Inside a 240 V switch case, live screw heads hang under an insulating load base and point at the earthed steel back. They come to 12.4 mm from it, and the required air gap is 12.7 mm. This part must make up the difference.

Positions on the back: x from the load end, z from mid-height.
- Live heads at x = 339 and 399, at z = -123, 27 and 177.
- Eight M4 screws pass through, at x = 313 and 366 with z = ±225, and x = 313 and 415 with z = ±62. Steel spacers, 8 mm across, stand on this part around them and clamp it.
- Free floor: x = 250 to 574, z = ±247.
- The load base's height is fixed; the spacers are cut to suit, but every millimetre used here comes off the room under it.
- Air inside may reach 60 °C. 400 a year.

A thin insulating sheet between heads and steel solves this without raising the load base. I choose 1 mm GPO-3, a glass-polyester laminate that resists tracking and is untroubled by 60 °C. It costs only 1 mm of the room under the base.

The sheet covers x = 295 to 570 and z = ±237. The nearest live head is 38 mm from an edge, so a path round the sheet is far longer than 12.7 mm. It also stops 10 mm short of the case's sides and 4 mm short of the far limit, and drops in without trimming.

It is routed, not laser-cut, because a charred edge would conduct. The router could leave the four outside corners sharp, but sharp corners of thin laminate chip easily, so they are rounded to 5 mm. Eight 4.5 mm holes pass the M4 screws, and the 8 mm spacers overlap them all round, so the screws that hold the load base hold the liner too.

CAD program (build123d, mm):

```python
"""Liner."""

from build123d import *

M4_HOLE = 4.5
LOAD_SCREWS = [(x, z) for x in (313, 366) for z in (-225, 225)]
LOAD_SCREWS += [(x, z) for x in (313, 415) for z in (-62, 62)]  # between the poles
LINER_X = (295, 570)
LINER_T = 1
PANEL_HALF, PANEL_R = 237, 5


def span(x0, x1, y0, y1, mode=Mode.ADD):
    """A rectangle between its edges."""
    with Locations(((x0 + x1) / 2, (y0 + y1) / 2)):
        Rectangle(abs(x1 - x0), abs(y1 - y0), mode=mode)


def circles(d, points, mode=Mode.SUBTRACT):
    with Locations(*points):
        Circle(d / 2, mode=mode)


with BuildPart() as piece:
    with BuildSketch(Plane.XZ) as outline:
        span(*LINER_X, -PANEL_HALF, PANEL_HALF)
        fillet(outline.vertices(), PANEL_R)
        circles(M4_HOLE, LOAD_SCREWS)
    extrude(amount=-LINER_T)

result = piece.part
```
